The base of a washing machine has two lengthwise joists, and an upright air cylinder stands between them. This part crosses from joist to joist and carries the cylinder.

- The joists' inner faces are 740 mm apart. Their tops lie in the base's top plane, which the part must not pass.
- Two of these parts lie side by side, 160 mm between centres. The cylinder's flange, 104 mm wide, passes down between them.
- A plate under both holds the cylinder. Its upper face is 60 mm below the top plane.
- The cylinder presses down with 2,500 N, shared by the two, at mid-span.
- One of the two also takes a joist end with 350 N, 155 mm from its middle.
- Sag at mid-span: at most 0.5 mm.
- Indoors, with drips of alkaline cleaner.
- 24 a year.

This is a short beam with a load in the middle, in a slot 60 mm deep. A length of S235 box section, 40 x 60 x 2.5, fits it standing on edge: its top is flush with the base and its underside meets the plate. Sawn square to 740 mm, it is welded between the joists and painted with the frame.

With 1,250 N at mid-span and the joist end, the bending moment is 231 + 38 = 269 N m. The section modulus is about 7,400 mm³, so the stress is 37 MPa. Sag comes to about 0.28 mm even if the ends are taken as free to turn.

Laid flat, the same tube would be about half as stiff. At 60 mm wide, two of them would also leave only 100 mm for the 104 mm flange. On edge they leave 120 mm. The part needs no holes, since the plate is welded on.

The part in build123d (millimetres):

```python
"""Bearer tie."""

from math import cos, radians, sin
from build123d import *

BASE_TUBE = (40, 60, 2.5)
BEARER_TUBE = (50, 50, 3)
BEARER_Y = 395
SIDES = (-1, 1)


def tube(section, length, start=0, end=0):
    """Box section along x about its middle. Its -y face keeps the length; start and end are mitre angles."""
    w, h, wall = section
    with BuildSketch(Plane.YZ) as sketch:
        RectangleRounded(w, h, 2 * wall)
        RectangleRounded(w - 2 * wall, h - 2 * wall, wall, mode=Mode.SUBTRACT)
    extrude(sketch.sketch, length / 2, both=True)
    for s, angle in zip(SIDES, (start, end)):
        if angle:
            split(bisect_by=Plane((s * length / 2, -w / 2, 0), z_dir=(s * cos(radians(angle)), sin(radians(angle)), 0)), keep=Keep.BOTTOM)


section = BASE_TUBE
length = 2 * BEARER_Y - BEARER_TUBE[0]
start = 0
end = 0

with BuildPart() as part:
    tube(section, length, start, end)

result = part.part
```
